- Closes a vacuum circuit breaker by lifting a roller.
- Datum: the cam shaft's axis, in the roller's middle plane; y to the rear, z up. The shaft turns clockwise, seen with y to the right.
- Roller: 22 across, 15.9 wide. Its centre swings at 56 about (-70.9, 52.0), from (-18.0, 33.6) open to (-16.0, 63.0) closed. It presses with 5.6 kN at the end, where the load is greatest.
- A spring gives the first half turn, which closes. In the second half turn the spring is recharged, and the roller must stay up. If tripped after that, it must drop back to its start.
- Links beside the roller: 17 apart, with ends of 12 radius about its centre. They are 234 long, and turn a 60 arm on the main shaft, whose axis lies at (-53, 281), from -14° to 14.5° (from y towards z).
- Shaft: 30 across, key 8 wide. A shoulder lies 6.35 to the left, a spacer 35.8 to the right, inside a 48 opening.
- Indoors, 10,000 closings; 1,000 a year.

The outline has three parts. A notch of 12 radius leaves the resting roller 1 of air. From there the flank lifts it within 160° of turn, flattening towards the end, where the load is highest. Then a round of 54 radius holds it up for the rest of the turn. After a full turn the roller stands 6 before the end of that round, and a trip rolls it off a nose of 2.5 radius into the notch.

At 12.7 thick the cam runs 2 clear of each link. The roller presses on it with 0.418 × √(5,600 × 210,000/(12.7 × 9.1)) = 1,330 MPa. On the nose a trip presses harder for an instant: at most 0.418 × √(5,600 × 210,000/(12.7 × 2.04)) = 2,820 MPa. Soft steel would be rolled flat, so it is 16MnCr5, case-hardened; roller bearings of such hardness are rated to 4,000 MPa at rest.

A hub of 44 fills the shaft from shoulder to spacer. It gives the key its length, passes the 48 opening, and stays 4 inside the links' ends.

The blank is turned and the outline milled. The keyway is broached before hardening, and the bore ground after it.

CAD program (OpenSCAD, mm):

```openscad
// Cam. From the notch it lifts the roller in under half a turn; the dwell then holds the breaker closed while the spring is charged again. A trip rolls it off the round nose.
// Drawn about the brief's datum, but with x to the rear, y up and z along the shaft to the right. SHAFT, CAM and LATCH_PIVOT are places in the breaker: to the rear from the face of its frame that carries the poles, and up from the floor.

$fn = 180;
eps = 0.01;

function polar(centre, radius, angle) = centre + radius * [cos(angle), sin(angle)];

function heading(a, b) = atan2(b[1] - a[1], b[0] - a[0]);

function dist(a, b) = norm(b - a);

// Where two links from a and b meet, right of the line from a to b.
function knee(a, to_a, b, to_b) =
    let (span = dist(a, b))
    polar(a, to_a, heading(a, b) - acos((pow(to_a, 2) + pow(span, 2) - pow(to_b, 2)) / (2 * to_a * span)));

O = [0, 0];
PLATE = 4.76;
MECH_X = 48;
SHAFT = [97, 666];
SWING = 28.5;
JOURNAL = 30;
DRIVE_ARM = 60;
ARM_OPEN = -14;
LINK_X = 116;
ROLLER_D = 22;
MECH_IN = 204;
MECH_R = MECH_X + MECH_IN / 2;
OUT_R = MECH_R + PLATE;
CAM = [150, 385];
CAM_HUB = 44;
SPACER = 3;
KEY = [8, 7, 4];
KEYWAY_TOP = JOURNAL / 2 + KEY[1] - KEY[2] + 0.3;
MAIN_LINK = 234;
GUIDE_LINK = 56;
CAM_T = 12.7;
LATCH_PIVOT = [78, 498];
LATCH_ARM = 61;
LATCH_SET = -89;
LATCH_PIN = polar(LATCH_PIVOT, LATCH_ARM, LATCH_SET);
CAM_RISE = 160;
CAM_SKEW = 0.5;
NOTCH_PLAY = 1;

// The cam's roller, with the trip latch set and the main shaft turned so far.
function knee_at(swing) =
    knee(LATCH_PIN, GUIDE_LINK, polar(SHAFT, DRIVE_ARM, ARM_OPEN + swing), MAIN_LINK);

// The cam's harmonic law, skewed so that the contacts meet as it slows and their springs are pressed on a gentle slope.
function swing_at(turn) =
    let (idle = NOTCH_PLAY / DRIVE_ARM * 180 / PI, part = min(turn, CAM_RISE) / CAM_RISE)
    (SWING + idle) * (1 - cos(180 * part * (1 + CAM_SKEW * (1 - part)))) / 2 - idle;

KNEE = knee_at(0);
KNEE_CLOSED = knee_at(SWING);
CAM_R = dist(CAM, KNEE_CLOSED) - ROLLER_D / 2;
NOSE_R = 2.5;
NOTCH_R = ROLLER_D / 2 + NOTCH_PLAY;
CAM_NOSE = knee(CAM, CAM_R - NOSE_R, KNEE, NOTCH_R + NOSE_R);  // the middle of the round between dwell and notch; the closed roller stands 6 before it

// Points of an arc, without its first.
function arc(centre, radius, from, to) =
    let (steps = ceil(abs(to - from) / 360 * $fn))
    [for (i = [1 : steps]) polar(centre, radius, from + (to - from) * i / steps)];

// Slopes of a smooth curve through the points p; the first and last of m are kept.
function slopes(p, m, rounds = 40) =
    rounds == 0 ? m : slopes(p, [
        for (i = [0 : len(p) - 1])
            i == 0 || i == len(p) - 1 ? m[i] :
            let (a = dist(p[i - 1], p[i]), b = dist(p[i], p[i + 1]))
            (3 * (b / a * (p[i] - p[i - 1]) + a / b * (p[i + 1] - p[i]))
                - b * m[i - 1] - a * m[i + 1]) / (2 * (a + b))
    ], rounds - 1);

// Points of a cubic spline through p, without its first.
function spline(p, start, end, steps = 6) =
    let (last = len(p) - 1,
         m = slopes(p, [for (i = [0 : last]) i == 0 ? start : i == last ? end : [0, 0]]))
    [for (i = [0 : last - 1], j = [1 : steps])
        let (t = j / steps, s = 1 - t, h = dist(p[i], p[i + 1]))
        s * s * (1 + 2 * t) * p[i] + t * t * (3 - 2 * t) * p[i + 1]
            + h * s * t * (s * m[i] - t * m[i + 1])];

// The roller's middle, seen from the turning cam.
function roller_at(turn) =
    let (k = knee_at(swing_at(turn)))
    polar(O, dist(CAM, k), heading(CAM, k) + turn);

function cam_flank(turn) =
    polar(roller_at(turn), ROLLER_D / 2, heading(roller_at(turn - 0.01), roller_at(turn + 0.01)) + 90);

rest = KNEE - CAM;
nose = CAM_NOSE - CAM;
foot = polar(rest, NOTCH_R, heading(rest, O));
flank = concat([foot], [for (turn = [15 : 5 : CAM_RISE]) cam_flank(turn)]);
flank_end = flank[len(flank) - 1];

module cam_outline() {
    polygon(concat(
        spline(flank, polar(O, 1, heading(O, foot) + 90), polar(O, 1, heading(O, flank_end) + 90)),
        arc(O, CAM_R, heading(O, flank_end), heading(O, nose)),                // dwell
        arc(nose, NOSE_R, heading(O, nose), heading(nose, rest) + 360),        // nose
        arc(rest, NOTCH_R, heading(rest, nose), heading(rest, O))              // notch
    ));
}

module keyed_bore(d = JOURNAL) {
    circle(d = d);
    translate([0, -KEY[0] / 2])
        square([KEYWAY_TOP, KEY[0]]);
}

difference() {
    union() {
        linear_extrude(height = CAM_T, center = true)
            cam_outline();
        cylinder(d = CAM_HUB, h = OUT_R - LINK_X - SPACER);
    }
    translate([0, 0, -CAM_T / 2 - eps])
        linear_extrude(height = CAM_T / 2 + OUT_R - LINK_X - SPACER + 2 * eps)
            keyed_bore();
}
```
